The front cover of a benchtop plate handler hides its arm and carries the controls. Datum: the arm's middle X = 0, the cover's rear edge Y = 0, bench Z = 0.

- Floor: 3 mm thick, top at Z = 13, X = -186.5 to 187.5, front edge at Y = 173. From Y = 47 on it narrows, to X = -184 to 185 at the front edge. Blocks bonded inside the cover are screwed to it.
- The arm carries plates out through both sides, within Y = 0 to 100 and Z = 110 to 195.
- A clear guard fits inside at the rear, X = ±189, up to Z = 297 and Y = 65. Its dome, X = ±132, rises to Z = 306.
- Key panel: 232 x 48 x 1.5 mm, centred at Z = 134. Its board, 204 x 28 mm at Z = 128, lies behind.
- Switch: 20 mm body at X = -141, Z = 25.
- A clear pane, 2 mm thick and 4 mm larger all round than the viewing opening, is bonded behind it.
- The user must see the plates; warm air leaves at the front.
- It takes knocks in transport. 150 a year.

A cover almost 390 mm wide, at 150 a year, suits forming from sheet: one hollow tool instead of an injection mould. ABS forms well and takes knocks. The wall is 3.5 mm on average.

Forming sets the shape. The sides have 1.5 degrees of draft and the top 4. The nose is bowed, and its edges have a 25 mm radius, so that the sheet stays thick there.

A router cuts the openings. The side ports run from Z = 103 to 207 and to Y = 137, clear of the arm and its plate. A notch in the top, X = ±141, leaves 9 mm on each side of the guard's dome.

A recess up to 18 mm deep in the nose protects the key panel, with an opening for its board. The viewing opening lies above, and twelve slots below let the air out. A 20.2 mm hole takes the switch, square to the bowed face.

The part in CadQuery (millimetres):

```python
"""Front shell. X and Z are the brief's; Y is 347 at the cover's rear edge, where the brief has 0. Only SWITCH_X has another origin, from which the arm's middle lies at ARM_X."""

import math
import cadquery as cq

SIDES = (-1, 1)
ARM_X = 95
SHELL_WALL, SHELL_HALF, SHELL_APEX, SHELL_ARCH, SHELL_LOW, SHELL_REAR = 3.5, 194.5, 306, 620, 7, 347
SHELL_NOSE, SHELL_BOW, SHELL_CORNER, SHELL_EDGE, SIDE_DRAFT, TOP_DRAFT = 556, 1100, 7, 25, 1.5, 4  # the nose's edges are this round so that the sheet stays thick in them
SHELL_SCRAP, SCRAP_DRAFT = 20, 35  # the tool runs on under the bottom edge, and opens wide there: this spares the sheet, and is trimmed off
WING_REAR, WING_LOW, SILL_Z, PORT_FRONT, NOTCH_HALF, NOTCH_FRONT = 357, 207, 103, 484, 141, 413
FLUTE_Z, FLUTE_R, FLUTE_DEPTH, FLUTE_DRAFT = (23, 50, 77), 8, 1.2, 1  # beads formed in each side; they have less draft than it, and so run out toward the nose
RECESS_Y, RECESS_LOW, RECESS_APEX, RECESS_ARCH, RECESS_HALF, RECESS_TAPER = 538, 93, 252, 640, 119, 5
KICK_HALF = 118
KICK_TOP = 71
KICK_SAG = 800
KICK_SLOPE = 0.2
RECESS_SLOPE = 0.2
RIM_R = 5
RECESS_R = 3
WINDOW_LOW = 160
VENT_X, VENT_PITCH, VENT_W, VENT_L, VENT_TOP, VENT_RISE, VENT_LEAN, VENTS = 50, 8, 3.5, 48, 68.5, 0.7, 8, 6
SWITCH_X, SWITCH_Z, SWITCH_D = -46, 25, 20
KEY_BOARD_L = 204
KEY_BOARD_W = 28
KEY_BOARD_Z = 128


def arch(y, half, apex, radius, low, corner, taper=0):
    """An upright outline at y, for the XZ plane: arched on top, with sides that spread upward by taper degrees."""
    spread = (apex - low) * math.tan(math.radians(taper))
    return (
        cq.Sketch()
        .polygon([(-half, low), (half, low), (half + spread, apex + 1), (-half - spread, apex + 1), (-half, low)])
        .push([(0, apex - radius)])
        .circle(radius, mode="i")
        .reset()
        .vertices()
        .fillet(corner)
        .reset()
        .moved(cq.Location((0, 0, -y)))
    )


def recess_outline(y, grow):
    return arch(y, RECESS_HALF + grow, RECESS_APEX + grow, RECESS_ARCH + grow, RECESS_LOW - grow, 6 + grow, RECESS_TAPER)


def kick_outline(y, grow):
    """The recess under the keys: its top edge sags, and it runs out through the bottom."""
    return (
        cq.Sketch()
        .push([(0, KICK_TOP)])
        .rect(2 * (KICK_HALF + grow), 4 * KICK_TOP)
        .reset()
        .push([(0, KICK_TOP + KICK_SAG)])
        .circle(KICK_SAG - grow, mode="s")
        .reset()
        .vertices()
        .fillet(6 + grow)
        .reset()
        .moved(cq.Location((0, 0, -y)))
    )


def recess(outlines, inset):
    """The room of a recess in the nose, rounded at its floor."""
    room = cq.Workplane("XZ").placeSketch(*outlines).loft(ruled=True)
    return room.faces("<Y").edges().fillet(RECESS_R + inset)


def on_rim(edge):
    """Whether an edge of the nose borders one of its recesses."""
    middle = edge.positionAt(0.5)
    return abs(middle.x) < RECESS_HALF + 22 and 0 < middle.z < RECESS_APEX + 12


def shell_body(inset):
    """The shell as a solid, inset from its outside; it runs on past the rear and bottom edges, where it is trimmed."""
    side, top, bottom = (math.tan(math.radians(draft)) for draft in (SIDE_DRAFT, TOP_DRAFT, SCRAP_DRAFT))
    depth = SHELL_NOSE - SHELL_REAR

    def flare(y, slope):
        return y * slope + inset * math.hypot(1, slope)

    outlines = [
        arch(
            SHELL_REAR + y,
            SHELL_HALF - inset - y * side,
            SHELL_APEX - inset - y * top,
            SHELL_ARCH - inset,
            SHELL_LOW - SHELL_SCRAP + flare(y - depth, bottom),
            corner - inset,
        )
        for y, corner in ((-4, SHELL_CORNER), (depth + 1, SHELL_EDGE + 3))
    ]
    bow = cq.Workplane("XY", origin=(0, SHELL_NOSE - SHELL_BOW, 0)).cylinder(800, SHELL_BOW - inset)
    body = (
        cq.Workplane("XZ")
        .placeSketch(*outlines)
        .loft(ruled=True)
        .intersect(bow)
        .faces(">Y")
        .edges()
        .fillet(SHELL_EDGE - inset)
        .cut(recess([recess_outline(RECESS_Y + y, flare(y, RECESS_SLOPE)) for y in (-inset, 25)], inset))
        .cut(recess([kick_outline(RECESS_Y + y, flare(y, KICK_SLOPE)) for y in (-inset, 25)], inset))
    )
    # the nose is the largest of the cylindrical faces
    nose = body.faces("%CYLINDER").faces(cq.selectors.AreaNthSelector(-1))
    body = nose.edges().filter(on_rim).fillet(RIM_R - inset)

    for s in SIDES:
        x = s * (SHELL_HALF + FLUTE_R - FLUTE_DEPTH)
        flutes = (
            cq.Workplane("XZ", origin=(x, SHELL_REAR - 10, 0))
            .pushPoints([(0, z) for z in FLUTE_Z])
            .circle(FLUTE_R + inset)
            .extrude(-(depth + 10))
            .rotate((x, SHELL_REAR, 0), (x, SHELL_REAR, 1), s * FLUTE_DRAFT)
        )
        body = body.cut(flutes)
    return body


def window_outline(y, grow):
    return arch(y, RECESS_HALF + 1 + grow, RECESS_APEX - 5 + grow, RECESS_ARCH, WINDOW_LOW - grow, 5 + grow, RECESS_TAPER)


trim = cq.Workplane("XY", origin=(0, SHELL_REAR, SHELL_LOW)).box(
    500, SHELL_NOSE + 1 - SHELL_REAR, SHELL_APEX + 1 - SHELL_LOW, centered=(True, False, False)
)
wing = cq.Workplane("XY", origin=(0, SHELL_REAR, WING_LOW - 20)).box(
    500, WING_REAR - SHELL_REAR, SHELL_APEX + 1 - (WING_LOW - 20), centered=(True, False, False)
)

# the arm goes out through either side
port = (
    cq.Workplane("XY", origin=(0, SHELL_REAR, (SILL_Z + WING_LOW) / 2))
    .box(500, 2 * (PORT_FRONT - SHELL_REAR), WING_LOW - SILL_Z)
    .edges("|X")
    .fillet(6)
)

# the guard's dome stands in the top
notch = (
    cq.Workplane("XY", origin=(0, SHELL_REAR, WING_LOW))
    .box(2 * NOTCH_HALF, 2 * (NOTCH_FRONT - SHELL_REAR), SHELL_APEX, centered=(True, True, False))
    .edges("|Z")
    .fillet(6)
)

window = cq.Workplane("XZ").placeSketch(window_outline(RECESS_Y + 1, 0)).extrude(SHELL_WALL + 2)

shell = (
    shell_body(0)
    .cut(shell_body(SHELL_WALL))
    .intersect(trim)
    .cut(wing)
    .cut(port)
    .cut(notch)
    .cut(window)
)

lean = math.radians(VENT_LEAN)
for s in SIDES:
    middles = [
        (
            s * (VENT_X + k * VENT_PITCH - VENT_L / 2 * math.sin(lean)),
            VENT_TOP + k * VENT_RISE - VENT_L / 2 * math.cos(lean),
        )
        for k in range(VENTS)
    ]
    vents = (
        cq.Workplane("XZ", origin=(0, SHELL_NOSE, 0))
        .pushPoints(middles)
        .slot2D(VENT_L, VENT_W, 90 - s * VENT_LEAN)
        .extrude(30)
    )
    shell = shell.cut(vents)

# the key board goes in through this opening, and lies behind it
key_opening = (
    cq.Workplane("XY", origin=(0, SHELL_NOSE - 30, KEY_BOARD_Z))
    .box(KEY_BOARD_L + 3, 30, KEY_BOARD_W + 2, centered=(True, False, True))
    .edges("|Y")
    .fillet(3.2)
)

switch_hole = (
    cq.Workplane("XZ", origin=(0, SHELL_NOSE + 1, SWITCH_Z))
    .circle((SWITCH_D + 0.2) / 2)
    .extrude(SHELL_WALL + 2)
    .rotate(
        (0, SHELL_NOSE - SHELL_BOW, 0),
        (0, SHELL_NOSE - SHELL_BOW, 1),
        math.degrees(math.asin((ARM_X - SWITCH_X) / SHELL_BOW)),
    )
)

result = shell.cut(key_opening).cut(switch_hole)
```
